Two sliders run toward each other on one rail beside the landing deck. If the control fails, they must be stopped before they meet. Design the stop for the middle of that rail.

Datum: the middle of the rail's length, at its centre height, on the beam face it is screwed to. The rail is 15 mm high and stands 15 mm out. It has a screw hole at the datum, and an M4 threaded strip lies behind it.

Each slider has an upright plate 3 mm thick, lying 28 to 31 mm out from the beam and reaching 71 mm above datum. At the end of its travel its leading edge is 45 mm from the middle, so the stop must stay inside that on both sides. The dock's frame runs beside the rail, 45 mm out from the beam, and reaches 27 mm above datum.

A slider arrives with 200 N at most, the drive's full pull, if it meets the stop before the others meet theirs. Rain and dust reach the rail. 24 pieces a year.

The stop is a profile cut from 20 mm acetal plate. It occupies 10 mm either side of the middle, well inside the 45 mm the sliders use, and it is soft enough not to mark their edges.

A 15.4 mm notch straddles the rail and keeps the stop from turning. The body stays 1 mm off the beam, so the single M4 screw clamps it down on the rail.

A straight body 30 mm deep would catch only 2 mm of the slider's 3 mm upright plate. Above the rail the stop is therefore cranked 18 mm outward. Its upright tab spans 19 to 48 mm out and meets the plate's full thickness. The tab ends 93 mm above datum. The crank passes over the frame with 11 mm to spare.

With 200 N at 71 mm, the 15 mm web beside the rail bends at about 14 MPa (14.2 N m / 990 mm³), which is little for acetal, as it yields at about 65 MPa.

CAD program (build123d, mm):

```python
"""Stop tab. It is cranked outward, and ends in an upright tab.

x points out from the beam, y up and z along the rail, whose middle lies at z = 10.
"""

import math
from itertools import pairwise
from build123d import *

Z = Vector(0, 0, 1)
CLEAR = {3: 3.4, 4: 4.5, 5: 5.5, 6: 6.6, 8: 9, 10: 11, 12: 13, 14: 15.5}
RAIL = 15
STOP_BLOCK = (20, 30)
STOP_FOOT = 16
TAB_RISE, TAB_ROOT, TAB_CRANK, TAB_KNEE = 35, 58, 18, 28  # the upright tab: height, where it starts, how far and from where it is cranked


def rounded(outline, radii=0):
    """A polygon with a radius at each corner."""
    points, runs = [Vector(p) for p in outline], []
    for k, (p, r) in enumerate(zip(points, radii if isinstance(radii, list) else [radii] * len(points))):
        a, b = (points[k - 1] - p).normalized(), (points[(k + 1) % len(points)] - p).normalized()
        half = math.radians(a.get_angle(b)) / 2
        runs.append((p + a * r / math.tan(half), p + (a + b).normalized() * (r / math.sin(half) - r), p + b * r / math.tan(half)) if r else (p,))
    edges = []
    for before, run in pairwise([runs[-1], *runs]):
        if before[-1] != run[0]:
            edges.append(Edge.make_line(before[-1], run[0]))
        if len(run) > 1:
            edges.append(Edge.make_three_point_arc(*run))
    return Face(Wire(edges))


def boss(d, z0, z1, spots=((0, 0),), plane=Plane.XY, mode=Mode.ADD):
    with Locations(*(plane.location * Pos(x, y, (z0 + z1) / 2) for x, y in spots)):
        Cylinder(d / 2, abs(z1 - z0), mode=mode)


def holes(d, z0, z1, spots=((0, 0),), plane=Plane.XY):
    boss(d, z0, z1, spots, plane, Mode.SUBTRACT)


def rail_stop(head):
    """Straddles the middle of a rail; head is its outline above the rail."""
    half, (thick, out) = RAIL / 2 + 0.2, STOP_BLOCK
    with BuildPart() as stop:
        extrude(rounded([(1, -STOP_FOOT), (out, -STOP_FOOT), *head, (1, half), (RAIL, half), (RAIL, -half), (1, -half)], [2] * (2 + len(head)) + [0] * 4), thick, dir=Z)
        holes(CLEAR[4], RAIL, out, [(0, thick / 2)], Plane.YZ)
    return stop.part


out, top = STOP_BLOCK[1], TAB_ROOT + TAB_RISE

result = rail_stop([(out, TAB_KNEE), (out + TAB_CRANK, TAB_KNEE + TAB_CRANK), (out + TAB_CRANK, top), (1 + TAB_CRANK, top), (1 + TAB_CRANK, TAB_ROOT), (1, TAB_ROOT - TAB_CRANK)])
```
